Design the half of a robot's right forearm cover that faces the body; a matching outer half meets it on the arm's middle plane. Distances run down from the elbow axis. The elbow is an 84 mm ball and bends forward by 100°. In front, the upper arm's cover lies 45 mm from the arm's axis and ends 45 mm above the elbow axis; the forearm twists 60° either way under it. The wrist's cuff begins just below 200 mm, about 53 mm wide and 61 mm from front to back. Inside, a metal side plate 36 mm wide has its outer face 27 mm from the middle plane, with M3 threads on its centre line at 62 and 96 mm. Finger motors between the plates reach 20 mm forward of the arm's axis, and their wiring 30 mm behind it. The wrist's motor reaches 32 mm behind the axis, and its bearing block, from 159 to 171 mm down, 31 mm. The arm should look human, about 80 mm thick below the elbow. Guests will grip it when they shake hands. Fasteners may show only on this side. Sixty a year, indoors, as light as is practical.

A sculpted shell with bosses inside, at 60 a year, is printed in resin, sanded and painted. The wall is 2.5 mm. The section falls from about 80 mm below the elbow to 53 by 61 mm at the wrist, and clears the wiring behind the motors, and the wrist's bearing block by about 0.4 mm.

The top edge is cut on a slant, from 24 mm below the elbow axis at the back to about 57 mm at the front, which opens the crook for bending. Near full bend the gap can still pinch a finger: at 100° less than 4 mm is left between this edge and the upper arm's cover. So the designer of the elbow's program is asked to stop the bend at 70° while guests are within reach, which leaves a finger 25 mm however the arm is twisted.

Two 10 mm bosses stand on the side plate at 62 and 96 mm. Their M3 screws are sunk, with 5 mm of resin under each head, so a guest's grip goes into the metal.

Four 7.5 mm bosses meet those of the outer half, two near each end. Small tapping screws pass through 2.6 mm holes from this side, so the outer half stays plain. The shell stops 0.2 mm short of the middle plane for an even seam. A groove behind draws the outline of a hatch.

CAD program (build123d, mm):

```python
"""Right forearm inner."""

import math
from bisect import bisect
from collections import namedtuple
from functools import cache
from itertools import accumulate
from build123d import *

DRAFT = math.tan(math.radians(2.5))  # for formed covers; this part has none
SKIN = 2.5  # printed covers
SHEET = 3.04
CLEAR = {2: 2.4, 2.5: 2.9, 3: 3.4, 4: 4.5, 5: 5.5, 6: 6.6, 8: 9, 2.2: 2.6, 2.9: 3.3}  # clearance holes
Row = namedtuple("Row", "z half front back n_front n_back dent_front dent_back lean arch taper x fall", defaults=(0,) * 7)
LEG_GAP = 32
FOREARM = 200
FOREARM_ROWS = [Row(-210, 26, -30, 30, 2.3, 2.3), Row(-195, 27, -31, 31, 2.3, 2.3), Row(-172, 31, -34, 34, 2.5, 2.5), Row(-135, 37, -38, 38, 2.4, 2.4),
                Row(-90, 40, -40, 40, 2.2, 2.2), Row(-40, 40, -40, 40, 2, 2), Row(-12, 41, -41, 41, 2, 2)]
FOREARM_SCREWS, FOREARM_JOIN = (-62, -96), [(-30, -72), (30, -48), (-25, -185), (25, -185)]
FOREARM_HATCH = [(-13, -36), (-13, -70), (-60, -70), (-60, -36)]  # a seam behind the inner side
Servo = namedtuple("Servo", "w nose tail h horn circle horn_m sides af sockets")
ROUND = Servo(55, 27.5, 27.5, 42, 30, 22, 3, (), 0, (22,))
HORN = 3
ARM_HALF = ROUND.h / 2 + HORN
ARM_FACE = ARM_HALF + SHEET
CUT, KEEP = Mode.SUBTRACT, Mode.INTERSECT
X, Y, Z = Vector(1, 0, 0), Vector(0, 1, 0), Vector(0, 0, 1)
FAR = 2000


def box(x=(-FAR, FAR), y=(-FAR, FAR), z=(-FAR, FAR)):
    """A block between limits; a side that is left off is endless."""
    (x0, x1), (y0, y1), (z0, z1) = sorted(x), sorted(y), sorted(z)
    return Solid.make_box(x1 - x0, y1 - y0, z1 - z0, Plane((x0, y0, z0)))


def rod(d, start, way, length):
    return Solid.make_cylinder(d / 2, length, Plane(Vector(start), z_dir=Vector(way)))


def outline(points, radius=0, grow=0):
    """A polygon with rounded corners, grown all round."""
    if sum(a[0] * b[1] - b[0] * a[1] for a, b in zip(points, points[1:] + points[:1])) < 0:
        points = points[::-1]
    spots = [Vector(*p) for p in points]
    ways = [(b - a).normalized().cross(Z) for a, b in zip(spots, spots[1:] + spots[:1])]
    with BuildSketch() as sketch:
        Polygon(*[tuple(p + (m + n) * grow / (1 + m.dot(n)))[:2] for p, m, n in zip(spots, ways[-1:] + ways, ways)], align=None)
        if radius:
            fillet(sketch.vertices(), radius)
    return sketch.face()


def prism(face, axis, start, end):
    """An outline drawn in (y, z), (x, z) or (x, y), run along the axis "x", "y" or "z"."""
    plane, way = {"x": (Plane.YZ.offset(start), X), "y": (Plane.XZ.offset(-start), Y), "z": (Plane.XY.offset(start), Z)}[axis]
    return Solid.extrude(plane * face, way * (end - start))


def ring(row, count, gap=LEG_GAP, parting=None):
    """Points at even steps round a row, anticlockwise from the middle of the back. With a parting, it is widest there, and drafted."""
    middle, draft, half = (row.front + row.back) / 2 if parting is None else parting, DRAFT * (parting is not None), []
    for k in range(361):
        c, s = math.cos(math.radians(k / 2)), math.sin(math.radians(k / 2))
        n, dent, depth = (row.n_back, row.dent_back, row.back - middle) if c > 0 else (row.n_front, row.dent_front, middle - row.front)
        r = (abs(c) ** n + abs(s) ** n) ** (-1 / n)
        x = r * s * (row.half * (1 - row.taper * r * c) - draft * depth * r * abs(c))
        y = middle + r * c * (depth - dent * math.exp((gap / 2.5 - math.hypot(x, gap / 2.5)) / gap))
        half.append((x, y))
    run = [0, *accumulate(math.dist(a, b) for a, b in zip(half, half[1:]))]
    half = [along(run, half, run[-1] * k / (count // 2)) for k in range(count // 2 + 1)]
    whole = [(-x, y) for x, y in half] + half[-2:0:-1]
    return [Vector(row.x + x, y, row.z + row.lean * y + row.arch * (x / row.half) ** 2 - row.fall * abs(y - middle)) for x, y in whole]


def along(keys, values, key):
    """Straight interpolation in a table."""
    k = min(max(bisect(keys, key), 1), len(keys) - 1)
    t = (key - keys[k - 1]) / (keys[k] - keys[k - 1])
    return tuple(a + (b - a) * t for a, b in zip(values[k - 1], values[k]))


def faired(rows, count):
    """Rows at even steps, on curves that pass through the given ones and never overshoot them."""
    steps = [math.hypot(b.z - a.z, max(abs(v - u) for u, v in zip(a[1:4], b[1:4]))) for a, b in zip(rows, rows[1:])]
    rates = [[(v - u) / h for u, v in zip(a, b)] for a, b, h in zip(rows, rows[1:], steps)]
    slopes = [rates[0], *([2 * p * q / (p + q) if p * q > 0 else 0 for p, q in zip(a, b)] for a, b in zip(rates, rates[1:])), rates[-1]]
    starts, out = [0, *accumulate(steps)], []
    for i in range(count):
        k = min(bisect(starts, s := starts[-1] * i / (count - 1)) - 1, len(steps) - 1)
        t, h = (s - starts[k]) / steps[k], steps[k]
        out.append(Row(*((1 + 2 * t) * (1 - t) ** 2 * a + t * (1 - t) ** 2 * h * p + t * t * (3 - 2 * t) * b + t * t * (t - 1) * h * q
                         for a, b, p, q in zip(rows[k], rows[k + 1], slopes[k], slopes[k + 1]))))
    return out


def sunk(rings, depth, creases=()):
    """The rings of the surface that lies so far inside this one; its flat ends sink too."""
    count, last, out = len(rings[0]), len(rings) - 1, []
    ends = [sum((a.cross(b) for a, b in zip(r, r[1:] + r[:1])), Vector()).normalized() * way for r, way in ((rings[0], -1), (rings[-1], 1))]
    for i, points in enumerate(rings):
        out.append([])
        for j, p in enumerate(points):
            round_way = (points[(j + 1) % count] - p).normalized() + (p - points[j - 1]).normalized()
            m = round_way.cross(p - rings[i - 1][j]).normalized() if i else ends[0]
            n = round_way.cross(rings[i + 1][j] - p).normalized() if i < last else ends[1]
            out[-1].append(p - ((m + n) / (1 + m.dot(n)) if i in (0, last, *creases) else (m + n).normalized()) * depth)
    return out


def sculpt(rings, depth=0, creases=(), flat_back=False):
    """A solid through the rings, smooth from crease to crease, sunk by depth. flat_back closes each ring with a straight."""
    rings = sunk(rings, depth, creases) if depth else rings
    if flat_back:
        wires = [Wire([Edge.make_spline(r[1:-1], parameters=list(range(len(r) - 2))), Edge.make_line(r[-2], r[1])]) for r in rings]
    else:
        wires = [Wire([Edge.make_spline(r, periodic=True, parameters=list(range(len(r) + 1)))]) for r in rings]
    if not creases:
        return Solid.make_loft(wires)
    stops = [0, *creases, len(rings) - 1]
    sides = [f for a, b in zip(stops, stops[1:]) for f in Shell.make_loft(wires[a:b + 1], ruled=b == a + 1).faces()]
    return Solid(Shell([Face(wires[0]), *sides, Face(wires[-1])])).fix()


@cache
def forearm_body(depth=0):
    return sculpt([ring(r, 32) for r in faired(FOREARM_ROWS, 14)], depth)


def x_rods(d, points, x0, x1):
    return [rod(d, (x0, y, z), X, x1 - x0) for y, z in points]


def within(body, *shapes):
    """Bosses and ribs, ended inside a cover's wall."""
    return [solid for shape in shapes for solid in (shape & body).solids()]


def forearm_half(side):
    mouth = [(-60, -69), (15, -24), (60, -24), (60, 20), (-60, 20)]
    with BuildPart() as half:
        add(forearm_body())
        add(box((side * 0.2, side * 60), z=(0.6 - FOREARM, 0)), mode=KEEP)
        add([forearm_body(SKIN), prism(outline(mouth), "x", -60, 60)], mode=CUT)
        add(within(forearm_body(1), *x_rods(7.5, FOREARM_JOIN, *((0.2, 50) if side > 0 else (-50, 0.2)))))
    return half.part


@cache
def make_left_forearm_inner():
    seats = [(0, z) for z in FOREARM_SCREWS]
    with BuildPart() as seam:
        add(prism(outline(FOREARM_HATCH, 5.5, 0.5), "y", 14, 60))
        add([prism(outline(FOREARM_HATCH, 4.5, -0.5), "y", 15, 60), forearm_body(0.7)], mode=CUT)
    with BuildPart() as cover:
        add(forearm_half(-1))
        add(seam.part, mode=CUT)
        add(within(forearm_body(1), *x_rods(10, seats, -50, -ARM_FACE)))
        add(x_rods(CLEAR[3], seats, -50, 0) + x_rods(6.2, seats, -50, -ARM_FACE - 5), mode=CUT)
        add(x_rods(CLEAR[2.2], FOREARM_JOIN, -50, 1) + x_rods(4.6, FOREARM_JOIN, -50, -3), mode=CUT)
    return cover.part


part = make_left_forearm_inner()

with BuildPart() as other:
    add(part)
    mirror(about=Plane.YZ, mode=Mode.REPLACE)

result = other.part
```
